Design the cylinder that stores oil inside a small glider's dry hull. A spring-backed piston, 27 mm long on 44 mm guide rings and an O-ring, must travel 44 mm in it. If a valve fails the oil reaches 26 bar and drives the piston against its spring seat with 4 kN. The cylinder has to hold that by itself, because the discs that hold it are plastic.

Datum: the closed end's outer face, x and y from the bore's axis. Two M5 fittings with 4 mm threads screw in there at (±13, 12.5), and must stay connected when the piston is right down. The spring seat is a disc 44.9 mm across and 2 thick, removable from the open end. Both ends sit in recesses 47.15 mm across and 2 deep, with floors 84.5 mm apart. Between them a radius of 26 mm is free, but only 25.07 mm within 0.5 mm of each disc's face, where washers lie. Twenty a year.

The 4 kN must travel from closed end to open end through one piece, so this is a cup turned from 6061-T6 bar and anodised. Bore, mouth and clip groove are cut in one chucking.

The wall is 1.5 mm: 2.6 × 22/1.5 = 38 MPa. The 4.5 mm head takes the fittings' full thread and sees about 70 MPa as a plain disc.

The piston stops on a narrow ledge 1.5 mm above the head. The sump under it is 42 mm across and keeps both ports open to each other.

A 45 mm circlip holds the spring seat. Its groove is 47.5 mm across, more than the 47 mm outside, so the wall grows there into a 50 mm collar. That leaves 1.25 mm, and the 4 kN pulls on it with 21 MPa. The circlip pushes 1.25 mm inside the middle of this wall, so it bends it too: 4000/(π × 48.75) × 1.25 = 33 N·mm per mm of girth, and 6 × 33/1.25² = 127 MPa. Together that is just under 150 MPa, and 6061-T6 yields at 240 MPa or more. The collar passes the washers at the open end by 0.07 mm. The play in the recess can close that gap, but neither part moves, so a touch does no harm.

The mouth is 45 mm wide as far as the seat, then narrows at 15° to the bore, so the O-ring passes the groove without being cut.

The model, in OpenSCAD:

```openscad
// Reservoir. The piston's O-ring passes the clip's groove in a wider mouth, then meets a 15 degree lead-in.

$fn = 192;
eps = 0.01;

VALVE_ROW = 8.5;
LINE = [-13, VALVE_ROW];
RESERVOIR_V = -4;
RESERVOIR_R = 23.5;
RESERVOIR_BORE = 22;
RESERVOIR_HEAD = 4.5;
SUMP_R = 21;
PISTON_STOP = 6;  // the piston stops on a ledge, so that line and fill valve stay open to each other under it
STROKE = 22;
PISTON_L = 27;
SEAT_T = 2;
SEAT_Z = PISTON_STOP + 2 * STROKE + PISTON_L;
CLIP_Z = SEAT_Z + SEAT_T;
// DIN 472 45 x 1.75
CLIP_BORE = 45;
CLIP_T = 1.75;
CLIP_GROOVE = [47.5, 1.85];
CLIP_MARGIN = 3.75;
RESERVOIR_L = CLIP_Z + CLIP_T + CLIP_MARGIN;
CLIP_COLLAR = [25, 6];  // radius, and how far it begins ahead of the clip
FILL = [-LINE[0], LINE[1]];
DISC_RECESS = 2;

module rod(d, z0, z1, at = [0, 0]) {
    translate([at[0], at[1], z0])
        cylinder(d = d, h = z1 - z0);
}

// Revolves a list of [radius, z] about the piece's z axis.
module turn(profile) {
    rotate_extrude()
        polygon(profile);
}

RESERVOIR_PORTS = [for (p = [LINE, FILL]) [p[0], p[1] - RESERVOIR_V]];
CLIP_GROOVE_Z = CLIP_Z + CLIP_T - CLIP_GROOVE[1];
COLLAR_Z = CLIP_Z - CLIP_COLLAR[1];
RESERVOIR_OUTSIDE = [
    [RESERVOIR_R - 0.5, 0],
    [RESERVOIR_R, 0.5],
    [RESERVOIR_R, COLLAR_Z],
    [CLIP_COLLAR[0], COLLAR_Z + 1.5],
    [CLIP_COLLAR[0], RESERVOIR_L - DISC_RECESS - 0.1],
    [RESERVOIR_R, RESERVOIR_L - DISC_RECESS - 0.1],
    [RESERVOIR_R, RESERVOIR_L]
];
RESERVOIR_INSIDE = [
    [CLIP_BORE / 2, RESERVOIR_L],
    [CLIP_BORE / 2, SEAT_Z],
    [RESERVOIR_BORE, SEAT_Z - 1.8],
    [RESERVOIR_BORE, PISTON_STOP],
    [SUMP_R, PISTON_STOP],
    [SUMP_R, RESERVOIR_HEAD]
];

module cup() {
    difference() {
        turn(concat([[0, 0]], RESERVOIR_OUTSIDE, RESERVOIR_INSIDE, [[0, RESERVOIR_HEAD]]));
        rod(CLIP_GROOVE[0], CLIP_GROOVE_Z, CLIP_Z + CLIP_T);
        for (p = RESERVOIR_PORTS)
            rod(5, -eps, RESERVOIR_HEAD + eps, p);
    }
}

cup();
```
